A cover in two halves encloses the joint between leg and pedal arm of an elliptical trainer, and this is the left half. Taking as datum the centre of the joint fork's top, where a 38 mm leg tube rises, the fork reaches 79 mm down, 44 mm back and 24 mm forward, and its screw heads stand 44.9 mm to the side; a 60 x 30 mm oval arm enters from behind and swings with each stride. A 4.2 x 50 mm screw passes through the tube 14 mm up into the other half, and a fixed housing passes 73.5 mm from the joint's mid-plane, where no finger may be caught. The yearly number is 40,000; moulds have no side cores.

Fingers decide the width. A flat side at 48.5 mm leaves 25 mm to the passing housing, and its inner face still clears the screw heads by 1.1 mm. A fully domed side would eat into that gap.

The outline follows the fork with generous corner radii, and a half cone on top narrows to 50 mm round the leg tube. The parting plane is the joint's mid-plane, so the mould opens straight to the side.

An opening behind and below lets the arm swing. It is 19 mm deep from the parting plane, against the arm's half width of 15 mm, so about 4 mm stays free. If it ended in the bottom wall, its lower front edge could catch a finger: once in each turn of the crank the arm's underside would come within 14 mm of it, where 25 mm is needed. So the opening runs on forward through the front wall, up to 55 mm below the datum, which leaves 25 mm. The arm swings through both halves, and the right half's designer is asked for the same opening.

The screw head sits in a sunk well whose floor rests on the leg tube. Tightening it therefore clamps the cover to the tube and leaves the thin shell unstressed. One screw does not keep the cover from turning, though: the cone's upper end stands 3.5 mm clear of the tube, so a kick could shift the lower edge by about 12 mm. A rib on either side of the tube at the cone's upper end therefore reaches to 0.3 mm from it, 32 mm above the screw, which leaves the lower edge about 1 mm. The right half's designer is asked for the same two ribs. ABS with a 2.5 mm wall is enough for kicks from a shoe.

The part in FreeCAD (millimetres):

```python
"""Joint cover left."""

from math import cos, radians, tan

import FreeCAD as App
import Part
from FreeCAD import Vector

DRAFT = 1
WALL = 2.5
SCREW_HOLE, WELL_D, WELL_FLOOR = 4.6, 9.5, 2.5  # for 4.2 mm tapping screws
LEG_TUBE = dict(type="tube", d=38, wall=2.5)
LEG_R = LEG_TUBE["d"] / 2
JOINT_SCREW = 14
RIB_Y, RIB_T, RIB_HIGH, RIB_PLAY = 45, 2, 16, 0.3  # ribs beside the leg tube
JOINT_COVER, JOINT_WELLS = [(-72, -102, 40), (14, -102, 38), (40, -30, 60), (38, 8, 16), (-38, 8, 16), (-72, -48, 40)], [(0, JOINT_SCREW, LEG_R)]


def outline(corners, inset, z):
    """The closed wire within corners (x, y, radius), which run anticlockwise, drawn in by inset."""
    spots, rounds = [Vector(x, y, z) for x, y, _ in corners], []
    for before, spot, after, (_, _, r) in zip(spots[-1:] + spots, spots, spots[1:] + spots[:1], corners):
        a, b = (spot - before).normalize(), (after - spot).normalize()
        half = a.getAngle(b) / 2
        inward = Vector(0, 0, 1).cross(a + b).normalize()
        spot, r = spot + inward * (inset / cos(half)), r and r - inset
        rounds.append((spot - a * (r * tan(half)), spot + inward * (r * (1 / cos(half) - 1)), spot + b * (r * tan(half)), r))

    edges = []
    last = rounds[-1][2]
    for start, middle, end, r in rounds:
        edges.append(Part.LineSegment(last, start).toShape())
        if r:
            edges.append(Part.Arc(start, middle, end).toShape())
        last = end
    return Part.Wire(edges)


def slab(corners, high, edge=0, wall=0):
    """A drafted block on Z = 0 with a rounded top edge; with wall, the room inside it."""
    top = high - wall
    lower = outline(corners, wall, 0)
    upper = outline(corners, wall + top * tan(radians(DRAFT)), top)
    if edge:
        block = Part.makeLoft([lower, upper], True, True)
        top_face = max(block.Faces, key=lambda face: face.CenterOfMass.z)
        return block.makeFillet(edge - wall, top_face.Edges)

    # Without a rounded edge the corners are sharp and every side is flat
    foot = [vertex.Point for vertex in lower.OrderedVertexes]
    head = [vertex.Point for vertex in upper.OrderedVertexes]
    faces = [Part.Face(lower), Part.Face(upper)]
    for a, b, c, d in zip(foot, foot[1:] + foot[:1], head[1:] + head[:1], head):
        faces.append(Part.Face(Part.makePolygon([a, b, c, d, a])))
    return Part.Solid(Part.Shell(faces))


def flare(x, y, z, d, high=130):
    """A post that widens upward by its draft."""
    return Part.makeCone(d / 2, d / 2 + high * tan(radians(DRAFT * 0.7)), high, Vector(x, y, z))


def horn(y0, y1, d0, d1):
    """The half of a cone, with its axis along Y, that lies above Z = 0."""
    points = [Vector(0, y0, 0), Vector(d0 / 2, y0, 0), Vector(d1 / 2, y1, 0), Vector(0, y1, 0), Vector(0, y0, 0)]
    return Part.Face(Part.makePolygon(points)).revolve(Vector(0, 0, 0), Vector(0, -1, 0), 180)


def joint_form(wall):
    return slab(JOINT_COVER, 48.5, 14, wall).fuse(horn(-5, 48, 76 - 2 * wall, 50 - 2 * wall)).removeSplitter()


# A moulded cover, open toward -Z, with sunk wells for screw heads
piece = joint_form(0).cut(joint_form(WALL))
within = joint_form(WALL / 2)
for x, y, seat in JOINT_WELLS:
    piece = piece.fuse(flare(x, y, seat, WELL_D + 3.6).common(within))
for x, y, seat in JOINT_WELLS:
    piece = piece.cut(flare(x, y, seat + WELL_FLOOR, WELL_D))
    piece = piece.cut(Part.makeCylinder(SCREW_HOLE / 2, 5, Vector(x, y, seat)))

# A rib on either side of the leg tube keeps the cover from turning on its screw; its draft leaves the play at the parting plane
rib_x = LEG_R + RIB_PLAY - RIB_HIGH * tan(radians(DRAFT))
rib = slab([(rib_x, RIB_Y, 0), (30, RIB_Y, 0), (30, RIB_Y + RIB_T, 0), (rib_x, RIB_Y + RIB_T, 0)], RIB_HIGH)
rib = rib.mirror(Vector(0, 0, RIB_HIGH / 2), Vector(0, 0, 1))
for one in (rib, rib.mirror(Vector(0, 0, 0), Vector(1, 0, 0))):
    piece = piece.fuse(one.common(within)).removeSplitter()

# The arm's opening runs on through the front wall, which keeps its edge a finger's 25 mm from the arm
opening = slab([(-95, -115, 0), (50, -115, 0), (50, -55, 0), (-14, -55, 0), (-14, -3, 0), (-95, -3, 0)], 19)
piece = piece.cut(opening).removeSplitter()

result = piece.mirror(Vector(0, 0, 0), Vector(0, 0, 1))
Part.show(result)
```
